The aluminium lid of our battery cell needs an insulating cover, because neighbouring cells sit at other voltages. Take the lid's centre as zero, x along the row of poles.

Two pads rise 1 mm from the lid at x = ±45 mm. Each is 37 x 47 mm at the foot (long side along y, corners R4), with 35° flanks and R2.5 at crest and foot. On each stands a plastic collar, 29 mm across, with two opposite ears 5.5 mm wide, rounded about points 16.5 mm out. The ears' line is at 45° to x on the right pad and 135° on the left.

A vent cover, 38.5 x 21 mm with round ends, lies at the centre, long side along y. It must be free to blow off. Hot gas leaves there, so the part mustn't keep burning. Cover the flush fill cap at (-16, 26).

The cell's side wrap is 173.5 x 71.7 mm outside and folds 4 mm onto the lid. The bay is 173.7 x 71.7 mm. Quantity: 1,000,000 yearly.

One sheet covers the lid outside three windows, fill cap included, and laps over the wrap's 4 mm fold, so no bare metal shows at the edge. It measures 172.9 x 71.1 mm, 0.3 mm smaller all round than the wrap. A patch level with the wrap fits the bay only on paper: there is nothing to spare on the 71.7 mm and 0.1 mm a side on the length, so one cut slightly large or stuck on slightly off centre stands out of the bay. The smaller outline has 0.3 mm a side to spare on the width and 0.4 mm on the length, and still laps 3.7 mm over the fold.

Flat film would have to stretch over the pads as it is stuck down, and would tend to lift at their feet. The patch is therefore thermoformed to the pads first, with the same 35° flanks and rounded edges, and then trimmed. The material is 0.3 mm polycarbonate of V0 grade: it insulates, and it goes out by itself after a flame. Adhesive on the back holds it.

Three windows are cut after forming, so that they sit true to the formed pads. Two follow the collars and their ears with a 0.3 mm gap, each turned to suit its own collar. The third is 42 x 22 mm, round-ended. It clears the vent cover by 0.5 mm at the sides and 1.75 mm at the ends, so the patch can't hold the cover down.

The model, in FreeCAD:

```python
"""Top patch."""

import math

import FreeCAD as App
import Part
from FreeCAD import Vector

WIDTH = 173.7
THICK = 71.7
POLE_PITCH = 90
PLUS_X, MINUS_X = -POLE_PITCH / 2, POLE_PITCH / 2
POLES = [Vector(PLUS_X, 0, 0), Vector(MINUS_X, 0, 0)]
FILM = 0.1
PATCH_INSET = 0.3  # from the wrap's outline, for errors in cutting and placing
PATCH, PATCH_GAP = 0.3, 0.3
PATCH_W, PATCH_T = WIDTH - 2 * FILM - 2 * PATCH_INSET, THICK - 2 * PATCH_INSET
CAN_R = 3.2
PAD_W, PAD_T, PAD_R, PAD_H = 37, 47, 4, 1  # at the foot
PAD_SLOPE, PAD_BLEND = 35, 2.5  # crest and foot are rounded alike
BASE_D = 29
EAR_D = 5.5
EAR_AT = 16.5
EAR_ANGLE = 45
WINDOW_L, WINDOW_W = 42, 22  # the bare lid shows between patch and vent cover

Z = Vector(0, 0, 1)


def join_arcs(arcs):
    """A closed wire of arcs with straight lines between them."""
    edges = []
    for i, arc in enumerate(arcs):
        edges.append(Part.makeLine(arcs[i - 1].Vertexes[-1].Point, arc.Vertexes[0].Point))
        edges.append(arc)
    return Part.Wire(edges)


def rounded_rectangle(width, height, radius, z=0):
    """A centred rectangle with round corners."""
    x, y = width / 2 - radius, height / 2 - radius
    corners = [(x, y, 0), (-x, y, 90), (-x, -y, 180), (x, -y, 270)]
    return join_arcs(
        [Part.makeCircle(radius, Vector(cx, cy, z), Z, a, a + 90) for cx, cy, a in corners]
    )


def slot(centres, width):
    """A centred slot along x, as high as the blank."""
    outline = join_arcs([
        Part.makeCircle(width / 2, Vector(centres / 2, 0, 0), Z, -90, 90),
        Part.makeCircle(width / 2, Vector(-centres / 2, 0, 0), Z, 90, 270),
    ])
    return Part.Face(outline).extrude(Vector(0, 0, 2 * PAD_H))


def relief(z, margin=20):
    """All that lies under a face at z from which the two pads rise."""
    length, width = WIDTH + 2 * margin, THICK + 2 * margin
    ground = Part.makeBox(length, width, margin, Vector(-length / 2, -width / 2, z - margin))
    inset = PAD_H / math.tan(math.radians(PAD_SLOPE))
    foot = rounded_rectangle(PAD_W, PAD_T, PAD_R, z)
    crest = rounded_rectangle(PAD_W - 2 * inset, PAD_T - 2 * inset, PAD_R - inset, z + PAD_H)
    pad = Part.makeLoft([foot, crest], True, True)
    form = ground.multiFuse([pad.translated(pole) for pole in POLES]).removeSplitter()
    # the level edges around the foot and the crest of each pad
    rims = [
        e for e in form.Edges
        if e.Length < PAD_T
        and e.CenterOfMass.z > z - 0.01
        and abs(e.Vertexes[0].Z - e.Vertexes[-1].Z) < 0.01
    ]
    return form.makeFillet(PAD_BLEND, rims)


def collar_outline(gap=0):
    """The collar's base with its two ears."""
    base = Part.makeCylinder(BASE_D / 2 + gap, 2 * PAD_H)
    ears = slot(2 * EAR_AT, EAR_D + 2 * gap).rotated(Vector(), Z, EAR_ANGLE)
    return base.fuse(ears).removeSplitter()


window = collar_outline(PATCH_GAP)
patch = Part.Face(rounded_rectangle(PATCH_W, PATCH_T, CAN_R)).extrude(Vector(0, 0, 2 * PAD_H))
patch = patch.cut(slot(WINDOW_L - WINDOW_W, WINDOW_W).rotated(Vector(), Z, 90))
for place, turn in zip(POLES, (90, 0)):
    patch = patch.cut(window.rotated(Vector(), Z, turn).translated(place))
patch = patch.common(relief(PATCH))  # formed to the lid's pads before it is stuck on
patch = patch.cut(relief(0))

result = patch.removeSplitter()
Part.show(result)
```
